Lower body half of a 132 g toy quadcopter. Datum: aircraft centre at the seam, x right, y to the nose, z up; u runs out along four diagonal arms, v across. Millimetres.

- Upper half: meets at z 0; X outline, 65 across the waists, 27 across the arm ends. 1.4 screws from below at (u, v) = (64, ±7.3) and (91, ±5.7).
- Four drives: shaft u 109.6, motor u 98.4. Plates rest at z -1, with 3.1 holes at (91, ±5.7). Wheel 19.6 across, down to z -12.9; pinion to -14.6.
- Circuit board: 0.8 thick, underside z -3, 1.4 x 4 screws at x ±12.6, y ±8.5, 1.5 locating holes at (x, y) = (-5.3, 16.4) and (9.4, -12). Its switch lever, 2 wide and 1.5 high with 2 travel along x, passes the rear waist at z 0.
- Battery 25 x 42 x 7.5, from below: underside z -15.6, tail y -16.5.
- Door: opening x ±14, y -27 to 20; 2 mm hinge pin at y 22.5, z -20.7; latch ledge z -14.3.
- Skids: feet at z -18.6, 1.4 screws at u 34.3 and 41, a 2 mm locating peg 1.8 high midway between them.
- Lamp lenses 31 x 7.8 at u 69.5.
- Leads: two of 1.5 from battery to board; four of 0.8 along each arm, to motor and lamp; one of 1.3 to the camera on the door, through the belly at (x, y) = (18.5, 12).
- Lift 0.45 N a drive; garden landings.
- 100,000 a year.

Low mass and many seats in one piece point to moulded ABS with a 0.9 mm wall. Ribs and screw bosses tied to the side walls stiffen it. As drawn, the pads over the skid feet are solid, up to 3.8 mm thick, and so is the bridge under the battery's nose, up to 3.1 mm; both will sink and slow the moulding. Core both from above to 0.9 mm walls and ribs before the mould is cut.

At u 91 the bosses end in 3 mm spigots. They enter the holes of the drive plates, and the shell screws pass through them, so one screw clamps both halves and the drive. Small lips, 1.2 mm high, locate the upper half.

The gear wells are open below and narrow downward by 1.2° a side, so the mould can form them from above. Each ends in a slotted foot.

The battery bay has a 1 mm roof, which keeps the cell off the circuit board. A 2.4 mm rib under that roof stands behind the cell's tail and stops it sliding back. Four bosses on the roof take the board's screws.

A rib joins the two screw bosses at each skid foot, and another ties the outer one to the arm's walls, to spread landing loads. The hinge lugs are drilled in line after moulding, so that the 2 mm pin runs true.

The model, in build123d:

```python
"""Lower shell."""

import math
from functools import cache
from build123d import *

ROTOR_PITCH = 155
REACH = ROTOR_PITCH / math.sqrt(2)
ARMS = {"front right": 45, "front left": 135, "rear left": 225, "rear right": 315}
WALL = 0.9
DRAFT = 0.7
SLOPE = math.tan(math.radians(DRAFT))
WAIST = 32.5
POD_R = 13.5
SKIN = [
    (0, WAIST / math.sqrt(2), WAIST / math.sqrt(2), 17, 19, 3, 4.5),
    (14, 31, 17, 16.6, 19, 2.8, 4.2),
    (30, 41, 13.5, 15, 18.2, 2.5, 3.6),
    (47, 52, 11.7, 12, 15.2, 2.3, 3.2),
    (63, 65, 10.3, 9.3, 11.8, 2.3, 3.2),
    (77, 78, 9.3, 8, 9.3, 2.3, 3.2),
    (87, 87, 9.1, 10.5, 8.4, 2.3, 3.2),
    (95, 95, 10.3, 14.2, 8.6, 2.4, 3.2),
    (102, 102, 12.4, 15.2, 9.3, 2.5, 3.2),
    (REACH, REACH, POD_R, 15.3, 9.5, 2.5, 3.2),
]
SKIN_LEVELS = 16
SKIN_LEAN = 0.05  # draft at the seam
VENTS = [(46.5, 7.6, 6.5), (49.7, 7.8, 5.5), (52.9, 7.9, 4.5), (56.1, 8, 3.2)]  # u, v, length
VENT_W, VENT_SLANT = 1.3, 30
RIB_T, RIB_DEPTH, LIP_H = 0.7, 2.8, 1.2
WAIST_POST, WAIST_POST_D = 30, 2
WIRE_D, WIRE_GUIDES = 0.8, [(50, -5, 3.6), (86.8, -1, 2.4)]  # the guides along an arm: u, top, depth of the slot
LEAD_IN = 0.3
PILOT, CLEAR, COUNTERBORE = 1.1, 1.6, 3
BOSS, BOSS_WIDE = 3.4, 4.8
ARM_SCREWS = [(64, 7.3), (91, 5.7)]
ARM_SCREW_SEAT = -2.4
GUARD_SCREW = (2, 8)  # from the rotor's axis
MODULE = 0.3
PINION_TEETH = 11
WHEEL_TEETH = 64
CENTRES = MODULE * (PINION_TEETH + WHEEL_TEETH) / 2
HOLDER_T = 1
HOLDER_SPIGOT = 3
HOLDER_REST = 11.1
POD_BORE, POD_NOSE, POD_Z, POD_WALL, POD_TAPER = 10.9, 5.3, (-15, -4), 1, 1.2
FOOT_Z, FOOT_W, FOOT_SLOTS = -31, (17, 13.5), [(-17.6, 11), (-22, 10), (-26.4, 8.5)]
FOOT_SLOT_H = 2.6
SKID_SEAT = -18.6
SKID_TAB = (30.3, 45, 7, 3.6)
SKID_SCREWS = (34.3, 41)
SKID_PEG_D = 2
SKID_PEG_H = 1.8
SKID_PEG, SKID_BOSS_TOPS = sum(SKID_SCREWS) / 2, (-13.1, -11.5)
LENS_U, LENS_Z, LENS_TILT = 69.5, -8.8, 10
LENS_L = 31
LENS_W = 7.8
BOARD_T = 0.8
CELL = (25, 42, 7.5)
CELL_Y, CELL_Z = -16.5, -15.6  # rear face, underside
BAY_W, BAY_Y, BAY_TOP = 28, (-27, 20), -6.4
BAY_FRONT, BAY_ROOF, BAY_WINDOW = 26, BAY_TOP - 1, (-23.2, -14.5)  # the leads' slack goes through the windows into the arm roots
CELL_STOP = (14, 2.4)  # the rib on the roof behind the cell: length, height
CELL_WIRE = 1.5
LEAD_CLAMP = (-12, -23.4)
HINGE_Y, HINGE_Z, HINGE_R, HINGE_W, HINGE_PIN, HINGE_PIN_L = 22.5, -20.7, 2.2, 12, 2, 18
HEEL_T = 1.6
HEEL_L = 3.4
DOOR_STOP = (13.4, -24.6, -15)  # where the shut door bears
LATCH_W = 9
LATCH_T = 1.2
LATCH_GAP = 2.7
LATCH_CATCH = -14.3
LEAD_HOLE = (18.5, 12)
BOARD_Z = -3
BOARD_SCREW, BOARD_PILOTS, BOARD_PILOT_D = (12.6, 8.5), [(-5.3, 16.4), (9.4, -12)], 1.5
SWITCH_LEVER = (2, 4, 1.5)
SWITCH_TRAVEL = 2
ON_FLOOR = (Align.CENTER, Align.CENTER, Align.MIN)
HANGING = (Align.CENTER, Align.CENTER, Align.MAX)


def both(*spots):
    """The spots and their mirror images across the x axis."""
    return [(u, side * v) for u, v, *_ in spots for side in (1, -1)]


def on_arms(*spots):
    """The places (u, v[, angle]) on all four arms."""
    return Locations(*[Rot(0, 0, arm) * Pos(u, v) * Rot(0, 0, *turn or [0]) for arm in ARMS.values() for u, v, *turn in spots])


def level(z):
    return Plane.XY.offset(z)


def peg(d, start, end, mode=Mode.ADD):
    """A boss or a core pin: d across at height start, widening toward height end."""
    radii = (d / 2, d / 2 + abs(end - start) * SLOPE)
    with Locations((0, 0, min(start, end))):
        Cone(*(radii if end > start else radii[::-1]), abs(end - start), align=ON_FLOOR, mode=mode)


def rod(d, start, end, mode=Mode.ADD):
    with Locations((0, 0, min(start, end))):
        Cylinder(d / 2, abs(end - start), align=ON_FLOOR, mode=mode)


def block(xs, ys, zs, mode=Mode.ADD):
    with Locations((sum(xs) / 2, sum(ys) / 2, sum(zs) / 2)):
        Box(abs(xs[1] - xs[0]), abs(ys[1] - ys[0]), abs(zs[1] - zs[0]), mode=mode)


def wedge(xs, ys, start, end, mode=Mode.ADD):
    """A rib or pocket with draft: xs by ys at height start, widening toward height end."""
    grow = abs(end - start) * SLOPE
    ends = [Pos(sum(xs) / 2, sum(ys) / 2, z) * Wire.make_rect(abs(xs[1] - xs[0]) + 2 * g, abs(ys[1] - ys[0]) + 2 * g) for z, g in ((start, 0), (end, grow))]
    add(Solid.make_loft(ends, True), mode=mode)


def slot(length, width, start, end, mode=Mode.ADD):
    """The same with round ends, along x."""
    grow = 2 * abs(end - start) * SLOPE
    with BuildSketch(level(start), mode=Mode.PRIVATE) as first:
        SlotOverall(length, width)
    with BuildSketch(level(end), mode=Mode.PRIVATE) as last:
        SlotOverall(length + grow, width + grow)
    add(Solid.make_loft([first.sketch.wire(), last.sketch.wire()], True), mode=mode)


def pilot_pin(d, start, end, mode=Mode.ADD):
    """A locating pin that stands upward and ends in a cone."""
    rod(d, start, end - LEAD_IN, mode)
    with Locations((0, 0, end)):
        Cone(d / 2, d / 2 - LEAD_IN, LEAD_IN, align=HANGING, mode=mode)


def wire_guide(gap, height, depth, thick=WALL):
    """A rib across x that reaches down from z = 0; wires are pressed into its slot."""
    with BuildPart(mode=Mode.PRIVATE) as guide:
        wedge((-thick / 2, thick / 2), (-gap / 2 - thick - 0.3, gap / 2 + thick + 0.3), 0, -height)
        with BuildSketch(Plane.YZ):
            Polygon(*[(side * y, z) for side in (1, -1) for y, z in ((gap / 2, -depth), (gap / 2 + depth * SLOPE, -0.5), (gap / 2 + 0.5, 0))[::side]], align=None)
        extrude(amount=thick, both=True, mode=Mode.SUBTRACT)
    return guide.part


@cache
def flank(side, wall=0):
    """One side of one arm, from the waist to the rotor's axis; side 1 lies above the seam. With wall: its inner face."""
    contours = []
    for k in range(SKIN_LEVELS + 1):
        c, s = math.cos(k * math.pi / 2 / SKIN_LEVELS), math.sin(k * math.pi / 2 / SKIN_LEVELS)
        points = []
        for j, (spine, u, v, *heights) in enumerate(SKIN):
            high, full = heights[side < 0], heights[2 + (side < 0)]
            before, after = SKIN[abs(j - 1)], SKIN[min(j + 1, len(SKIN) - 1)]
            fall = (after[3 + (side < 0)] - before[3 + (side < 0)]) / (after[0] - before[0]) if j else 0
            r = (abs(c) ** full + s ** full) ** (-1 / full)
            out = r * c * (1 - SKIN_LEAN * r * s)
            point = Vector(spine + (u - spine) * out, v * out, side * (high + fall * (u - spine) * out) * r * s)
            if wall:
                x, y, z = flank(side).normal_at(point) * -side
                x, y = ((x + y) / 2,) * 2 if j == 0 else (x * (j < len(SKIN) - 1), y)
                across = (x * (j > 0), 0) if k == SKIN_LEVELS else (x, y)
                point -= Vector(*across, z * (k > 0)).normalized() * wall
            points.append(point)
        knots = [(row[0] + row[1]) / 2 for row in SKIN]
        turn = -math.pi / 4 * (1 - (k / SKIN_LEVELS) ** 6)
        start = Vector(math.cos(turn), math.sin(turn)) * (points[1] - points[0]).length / (knots[1] - knots[0])
        contours.append(Wire(Edge.make_spline(points, [start, Vector(1, 0, 0)], parameters=knots, scale=False)))
    return Shell.make_loft(contours).face()


@cache
def skin(side, wall=0):
    """The X-shaped body on one side of the seam, or the room inside its wall."""
    half = flank(side, wall)
    nose = Face.revolve(half.edges().sort_by(Axis.X)[-1], -180, Axis((REACH, 0, 0), (0, 0, 1)))
    faces = [face.rotate(Axis.Z, arm) for arm in ARMS.values() for face in (half, half.mirror(Plane.XZ), nose)]
    rim = [edge for face in faces for edge in face.edges() if edge.length > 1 and abs((edge @ 0.5).Z) < 1e-4]
    return Solid(Shell([*faces, Face(Wire(rim))])).fix()


def tied_bosses(spots, d, start, end):
    """Screw bosses on all arms, each joined to the wall beside it."""
    with on_arms(*[(u, v + math.copysign(3, v), 90) for u, v in both(*spots)]):
        slot(d + 6, d, start, end, Mode.SUBTRACT)


def wall_ribs(rows, end):
    with on_arms(*[(u, side * (v - RIB_DEPTH + 4)) for _, u, v, *_ in rows for side in (1, -1)]):
        wedge((-RIB_T / 2, RIB_T / 2), (-4, 4), -0.1 * math.copysign(1, end), end, Mode.SUBTRACT)


def switch_notch():
    half = (SWITCH_LEVER[0] + SWITCH_TRAVEL + 1) / 2
    block((-half, half), (-WAIST - 2, -WAIST + 2), (-(SWITCH_LEVER[2] + 1) / 2, (SWITCH_LEVER[2] + 1) / 2), Mode.SUBTRACT)


def gear_well(wall, bottom):
    """The teardrop round wheel and pinion, narrowing downward."""
    ends = []
    for z in (bottom, POD_Z[1]):
        grow = wall + (z - POD_Z[0]) * math.tan(math.radians(POD_TAPER))
        big, small, lean = POD_BORE - 0.3 + grow, POD_NOSE + grow, math.asin((POD_BORE - 0.3 - POD_NOSE) / CENTRES)
        a, b = Vector(-big * math.sin(lean), big * math.cos(lean), z), Vector(-CENTRES - small * math.sin(lean), small * math.cos(lean), z)
        a2, b2 = Vector(a.X, -a.Y, z), Vector(b.X, -b.Y, z)
        ends.append(Wire([Edge.make_three_point_arc(a2, (big, 0, z), a), Edge.make_line(a, b), Edge.make_three_point_arc(b, (-CENTRES - small, 0, z), b2), Edge.make_line(b2, a2)]))
    return Solid.make_loft(ends, True)


def foot_slots():
    with BuildPart() as slots:
        with BuildSketch(Plane.YZ.offset(5)):
            for z, width in FOOT_SLOTS:
                with Locations((0, z)):
                    SlotOverall(width, FOOT_SLOT_H)
        extrude(amount=POD_R)
    return slots.part


@cache
def gear_pod():
    """The wall round the open gears, drawn down on the outer side into a slotted foot."""
    with BuildPart() as keep:
        with BuildSketch(Plane.YZ) as profile:
            Polygon((-FOOT_W[0] / 2, POD_Z[0] + 1), (-FOOT_W[1] / 2, FOOT_Z), (FOOT_W[1] / 2, FOOT_Z), (FOOT_W[0] / 2, POD_Z[0] + 1), align=None)
            fillet(profile.vertices().group_by(Axis.Y)[0], 5)
        extrude(amount=POD_R + 1)
        block((-20, 15), (-15, 15), (POD_Z[0], 0))
    with BuildPart() as pod:
        add(gear_well(POD_WALL, FOOT_Z - 1))
        add(keep.part, mode=Mode.INTERSECT)
        add(foot_slots(), mode=Mode.SUBTRACT)
    return pod.part


LENS_SEAT = Pos(LENS_U, 0, LENS_Z) * Rot(0, -LENS_TILT, 0)


@cache
def lower_openings():
    """What the cavity's steel forms in the lower shell: bay, vents, windows and screw wells."""
    half = BAY_W / 2
    with BuildPart() as tools:
        wedge((-half + 0.15, half - 0.15), (BAY_Y[0] + 0.15, BAY_Y[1] - 0.15), BAY_ROOF, -21)
        for side in (1, -1):
            wedge((side * (DOOR_STOP[0] - 0.4), side * (half + 1)), (DOOR_STOP[1] - 1, DOOR_STOP[1] + 1), DOOR_STOP[2], BAY_TOP, Mode.SUBTRACT)
        with BuildSketch(Plane.YZ), Locations((CELL_Y - 0.5, BAY_ROOF)):  # the cell's tail slides down this rib and stays in front of it
            Polygon((0, 0.5), (-1.2, 0.5), (-1.1, -CELL_STOP[1]), (-0.6, -CELL_STOP[1]), (-0.1, 1 - CELL_STOP[1]), align=None)
        extrude(amount=CELL_STOP[0] / 2, both=True, mode=Mode.SUBTRACT)
        with Locations(Pos(*LEAD_HOLE) * Rot(0, 0, 90)):
            slot(7, 4, -15, -21)
        for u, v, length in VENTS:
            with on_arms((u, v, 90 + VENT_SLANT), (u, -v, -90 - VENT_SLANT)):
                slot(length, VENT_W, -6, -18)
        with on_arms((LENS_U + 0.15, 0)):
            slot(LENS_L + 0.1, LENS_W + 0.2, -5, -16)
        with on_arms(*both(*ARM_SCREWS)):
            peg(COUNTERBORE, ARM_SCREW_SEAT, -14)
        with on_arms((SKID_PEG, 0)):
            rod(SKID_PEG_D + 0.1, -20, SKID_SEAT + SKID_PEG_H + 0.2)
    return tools.part


def hinge_bore(d):
    with Locations(Pos(0, HINGE_Y, HINGE_Z) * Rot(0, 90, 0)):
        Cylinder(d / 2, HINGE_PIN_L + 2, mode=Mode.SUBTRACT)


def lower_shell_moulding():
    half, (screw_x, screw_y) = BAY_W / 2, BOARD_SCREW
    with BuildPart() as seat:  # the sloping land under a lens
        slot(LENS_L + 2 * WALL + 1, LENS_W + 2 * WALL + 0.2, -5, -17)
        split(bisect_by=Plane(Pos(-LENS_U, 0) * LENS_SEAT), keep=Keep.BOTTOM)
    with BuildPart() as bay:  # roofed under the board, but for a window over the latch; the cell's nose lies on a bridge beyond the board's edge
        wedge((-half - WALL + 0.1, half + WALL - 0.1), (BAY_Y[0] + 1, BAY_FRONT + WALL), BAY_TOP, -21)
        wedge((-CELL[0] / 2 - 0.5, CELL[0] / 2 + 0.5), (BAY_Y[1] - 0.3, BAY_FRONT), CELL_Z, 0, Mode.SUBTRACT)
        for side in (1, -1):
            wedge((side * (half - 0.2), side * (half + 2)), BAY_WINDOW, -21, 0, Mode.SUBTRACT)
        block((-LATCH_W / 2 - 0.5, LATCH_W / 2 + 0.5), (BAY_Y[0], LATCH_ROOT + 0.8), (BAY_ROOF - 0.5, 0), Mode.SUBTRACT)
        with GridLocations(2 * screw_x, 2 * screw_y, 2, 2):
            peg(BOSS, BOARD_Z, BAY_TOP)
        with Locations(*BOARD_PILOTS):
            peg(BOARD_PILOT_D + 0.6, BOARD_Z, BAY_TOP)
            pilot_pin(BOARD_PILOT_D - 0.1, BOARD_Z, BOARD_Z + BOARD_T + 0.6)
        with Locations((*LEAD_CLAMP, BOARD_Z)):  # grips the board's supply lead; the board shuts its slot
            add(wire_guide(2 * CELL_WIRE - 0.2, BOARD_Z - BAY_TOP, CELL_WIRE + 0.9))
        block((-LATCH_W / 2 - 1, LATCH_W / 2 + 1), (BAY_Y[0] - 3, BAY_Y[0] + 1), (-21, LATCH_CATCH))
    with BuildPart() as lip:
        with BuildSketch(Plane.YZ):
            reach = RIB_DEPTH - WALL - 0.4
            Polygon((0, 0), (reach, 0), (reach, LIP_H / 2), (reach - LIP_H / 2, LIP_H), (0, LIP_H), align=None)
        extrude(amount=RIB_T / 2, both=True)
    with BuildPart() as room:
        add(skin(-1, WALL))
        add(bay.part, mode=Mode.SUBTRACT)
        tied_bosses(ARM_SCREWS[:1], BOSS_WIDE - 0.2, 0.1, -16)
        tied_bosses(ARM_SCREWS[1:], BOSS_WIDE - 0.2, -HOLDER_T, -16)
        with on_arms(*both(ARM_SCREWS[1])):
            pilot_pin(HOLDER_SPIGOT, -HOLDER_T, 0, Mode.SUBTRACT)
        with on_arms(*[(REACH, 0, side * HOLDER_ARM) for side in (1, -1)]):
            wedge((HOLDER_REST, POD_R), (-WALL / 2, WALL / 2), -HOLDER_T, POD_Z[1] - 4, Mode.SUBTRACT)
        for u, top, depth in WIRE_GUIDES:
            with on_arms((u, 0)):
                add(Pos(0, 0, top) * wire_guide(2 * WIRE_D - 0.1, 11, depth), mode=Mode.SUBTRACT)
        with on_arms((LENS_U + 0.15, 0)):
            add(seat.part, mode=Mode.SUBTRACT)
        for u, top in zip(SKID_SCREWS, SKID_BOSS_TOPS):
            with on_arms((u, 0)):
                peg(BOSS, top, -20, Mode.SUBTRACT)
        with on_arms((0, 0)):  # ribs tie the skid's bosses to each other and to both walls of the arm
            wedge(SKID_SCREWS, (-RIB_T / 2, RIB_T / 2), SKID_BOSS_TOPS[0] - 0.3, -20, Mode.SUBTRACT)
            wedge((SKID_SCREWS[1] - RIB_T / 2, SKID_SCREWS[1] + RIB_T / 2), (-SKIN[2][2], SKIN[2][2]), SKID_BOSS_TOPS[1] - 0.3, -20, Mode.SUBTRACT)
        ribs = [SKIN[1], SKIN[2], SKIN[5]]
        wall_ribs(ribs, -19)
        with PolarLocations(WAIST_POST + 3, 2):
            slot(WAIST_POST_D + 6, WAIST_POST_D, 0.1, -19, Mode.SUBTRACT)
    with BuildPart() as shell:
        add(skin(-1))
        with on_arms((REACH, 0)):
            add(gear_pod())
        with on_arms((SKID_PEG, 0)):  # a pad above the whole of each skid foot
            slot(SKID_TAB[1] - SKID_TAB[0] - 0.4, SKID_TAB[2] - 0.4, SKID_SEAT, -14)
        with BuildSketch(Plane.YZ.offset(HINGE_W / 2 + 0.2)) as lug:
            with Locations((HINGE_Y, HINGE_Z)):
                Circle(HINGE_R)
                Rectangle(2 * HINGE_R, 3, align=(Align.CENTER, Align.MIN))
        lug_w = (HINGE_PIN_L - HINGE_W) / 2 - 0.2
        add(mirror(extrude(lug.sketch, amount=lug_w), Plane.YZ, mode=Mode.PRIVATE))
        wedge((-4, 4), (HINGE_Y + HINGE_R + 0.2, HINGE_Y + HEEL_L + 0.4), HINGE_Z + HEEL_T / 2, -16.2)  # the open door's stop
        add(room.part, mode=Mode.SUBTRACT)
        with on_arms((REACH, 0)):
            add(gear_well(0, FOOT_Z - 2), mode=Mode.SUBTRACT)
        add(lower_openings(), mode=Mode.SUBTRACT)
        with on_arms(*[(u, side * (v - RIB_DEPTH)) + (90 - side * 90,) for _, u, v, *_ in ribs for side in (1, -1)]):  # lips that locate the upper shell
            add(lip.part)
        with PolarLocations(WAIST_POST, 2):
            rod(WAIST_POST_D - 0.1, 0, LIP_H)
        with on_arms(*both(*ARM_SCREWS)):
            rod(CLEAR, ARM_SCREW_SEAT, 1, Mode.SUBTRACT)
        with on_arms(*[(u, 0) for u in SKID_SCREWS]):
            rod(PILOT, -20, -10, Mode.SUBTRACT)
        with GridLocations(2 * screw_x, 2 * screw_y, 2, 2):
            rod(PILOT, BAY_TOP - 1.2, 0, Mode.SUBTRACT)
        switch_notch()
    return shell.part


LATCH_BACK = BAY_Y[0] + 0.35  # the rear face of the latch's free leg
LATCH_ROOT = LATCH_BACK + 2 * LATCH_T + LATCH_GAP
HOLDER_ARM = math.degrees(math.atan2(GUARD_SCREW[1], GUARD_SCREW[0]))

with BuildPart() as shell:
    add(lower_shell_moulding())
    hinge_bore(HINGE_PIN)

result = shell.part
```
